- Ten of these per machine, 400 a year, carry the safety guard beside a heavy machine bed.
- Datum: the machine's centre line, y outward; height from the floor.
- The bed beam's underside is 80 mm above the floor. The beam spans y 810 to 1,110, but its corners are rounded by 32 mm, so the underside is flat from y 842 to 1,078. At both ends of the machine the beam stops 10 mm past the outrigger's middle and covers only 70 mm of its width.
- An M16 levelling foot stands at y 1,468. On eight of the ten, a 60 mm square guard post stands above it, at most 25 mm off its centre. At one end of the machine a second foot stands at y 1,160.
- Guard panels stand 80 mm above the floor and take M8 screws: two at y 1,525, 35 mm either side of the outrigger's middle, and end panels at y 1,250 and 1,400, 35 mm to one side or the other.
- Load: 1.5 kN at the post, also before the feet are set.
- Panels reach y 1,550; nothing may stick out beyond them.

Beam, posts and panels all meet this piece in one plane, 80 mm above the floor, so a flat plate does the job. It is cut from 20 mm S235 and welded under the bed beam with 178 mm of overlap on the flat.

It is 120 mm wide and runs from y 900 to 1,545, just inside the panels' faces.

Until the levelling foot is set, it is a cantilever: 1.5 kN x 390 mm = 585 Nm where the beam's flat underside ends. On 120 x 20 mm that is 73 MPa. At the machine's ends, where only the 70 mm under the beam are counted, it is 125 MPa, against a yield strength of 225 MPa for S235 of this thickness. Afterwards the foot stands under the post and takes the load.

The plate is thick enough to be tapped, M16 for the feet and M8 for the panels, so the panels need no loose nuts near the floor. The end panels' holes are on both sides of the middle, so one plate serves both ends and both sides of the machine.

The model, in FreeCAD:

```python
"""Outrigger. Y runs outward from the machine's centre line, Z up from the plate's underside, which is 60 mm above the floor."""

import FreeCAD as App
import Part
from FreeCAD import Vector


def both(half):
    return (-half, half)


GUARD_Y = 1550
FLANGE_HOLE = 25
OUTRIGGER_Y = (900, 1545)
OUTRIGGER_W = 120
OUTRIGGER_T = 20
TRACK_Y = 1468


def rod(d, span, spots):
    """Cylinders along Z, one at each spot."""
    return [Part.makeCylinder(d / 2, span[1] - span[0], Vector(x, y, span[0])) for x, y in spots]


PANEL_FOOT_SPOTS, END_FOOT_Y = [(x, GUARD_Y - FLANGE_HOLE) for x in both(35)], (1250, 1400)
INNER_FOOT_Y = 1160

outrigger = Part.makeBox(
    OUTRIGGER_W, OUTRIGGER_Y[1] - OUTRIGGER_Y[0], OUTRIGGER_T, Vector(-OUTRIGGER_W / 2, OUTRIGGER_Y[0], 0)
)
outrigger = outrigger.makeFillet(5, [e for e in outrigger.Edges if e.BoundBox.ZLength > OUTRIGGER_T / 2])

holes = rod(16, (0, OUTRIGGER_T), [(0, TRACK_Y), (0, INNER_FOOT_Y)])
holes += rod(8, (0, OUTRIGGER_T), PANEL_FOOT_SPOTS + [(x, y) for x in both(35) for y in END_FOOT_Y])
outrigger = outrigger.cut(holes)

result = outrigger
Part.show(result)
```
